- Drives a rice feed roller's shaft between two plates in a dry bay; the gears are greased.
- Datum: rear face of the front bearing plate, measured rearward. The rear plate stands at 24.
- Driving gear: 24 teeth, module 1.5, 20°, steel; axis 39 mm away; teeth from 0.5 to 12.5. For one of the two gears in each machine it is an idler, the same but with teeth from 1.2 to 12.5.
- Shaft: 11.99 mm in diameter, with a 4 mm cross hole at 18 for a pin 20 mm long.
- Bearings: 6001 in both plates, flush with their faces; inner rings 17.1 mm outside. The front one is fixed, and the rear one must stay free to float.
- Torque: up to 7 N m if this roller alone jams; normally about 17 rpm in short steps.
- Yearly need: 3,000, two in each machine.

With 24 driving teeth and 39 mm between axes, the gear has 2 x 39 / 1.5 - 24 = 28 teeth. They are 12 mm wide, to match the wider driver; the idler covers 11.3 mm of them. A jam puts 7 / 0.021 = 333 N on them, and 333 / (11.3 x 1.5 x 0.35) is 56 MPa at the root. C45 carries that without hardening. The blank is turned, then hobbed, and blackened against rust.

Behind the teeth stands a hub 22 mm in diameter and 11 long. The cross pin passes through it and ends 1 mm below the surface at each side. In a jam the pin carries 7 / 0.012 = 583 N at each of its two shear planes.

At the front, a boss of 16 mm diameter stands 0.4 proud of the teeth. It can touch only the fixed bearing's inner ring. The hub stops 0.5 mm short of the rear bearing, which can therefore float. The 12.02 mm bore slides on by hand.

The part in CadQuery (millimetres):

```python
"""Upper gear. z = 0 is the rear plate's front face, and z runs toward the front plate: a place in the brief is 24 - z."""

from math import acos, cos, degrees, pi, radians, sin, tan
import cadquery as cq

MODULE, BACKLASH = 1.5, 0.12
Z_UPPER = 28
JOURNAL = 12
PIN_D = 4
GEAR_BORE = JOURNAL + 0.02
GEAR_ROOM = 24
HUB_D, HUB_LENGTH, FACE_WIDTH, PIN_AT = 22, 11.5, 12, 6


def polar(r, angle):
    return r * cos(radians(angle)), r * sin(radians(angle))


def teeth(count, z):
    """An involute spur gear, 20 degrees, with a tooth on +x."""
    pitch = MODULE * count / 2
    base, root, tip = pitch * cos(radians(20)), pitch - 1.25 * MODULE, pitch + MODULE
    involute = lambda r: tan(acos(base / r)) - acos(base / r)
    half = lambda r: degrees((pi * MODULE / 2 - BACKLASH) / (2 * pitch) + involute(pitch) - involute(max(r, base)))
    start = max(base, root)
    flank = start + 0.4 * (tip - start)
    outline = cq.Workplane("XY", origin=(0, 0, z)).moveTo(*polar(root, -half(root)))
    for middle in (360 * k / count for k in range(count)):
        if start > root:
            outline = outline.lineTo(*polar(start, middle - half(start)))
        outline = (
            outline
            .threePointArc(polar(flank, middle - half(flank)), polar(tip, middle - half(tip)))
            .threePointArc(polar(tip, middle), polar(tip, middle + half(tip)))
            .threePointArc(polar(flank, middle + half(flank)), polar(start, middle + half(start)))
        )
        if start > root:
            outline = outline.lineTo(*polar(root, middle + half(root)))
        outline = outline.threePointArc(
            polar(root, middle + 180 / count), polar(root, middle + 360 / count - half(root))
        )
    return outline.close().extrude(FACE_WIDTH)


count = Z_UPPER

# The hub leaves the rear bearing room to float.
gear = (
    cq.Workplane("XY", origin=(0, 0, 0.5))
    .circle(HUB_D / 2)
    .extrude(HUB_LENGTH - 0.5)
    .faces("<Z")
    .chamfer(0.5)
    .union(teeth(count, HUB_LENGTH))
)

# The boss touches only the fixed bearing's inner ring.
gear = gear.faces(">Z").workplane().circle(8).extrude(GEAR_ROOM - 0.1 - HUB_LENGTH - FACE_WIDTH)

# A bore with a lead-in at each end.
gear = (
    gear.faces(">Z")
    .workplane()
    .hole(GEAR_BORE)
    .faces("<Z or >Z")
    .edges(cq.selectors.RadiusNthSelector(0))
    .chamfer(0.4)
)

pin_hole = cq.Workplane("YZ", origin=(0, 0, PIN_AT)).circle(PIN_D / 2).extrude(HUB_D, both=True)

result = gear.cut(pin_hole)
```
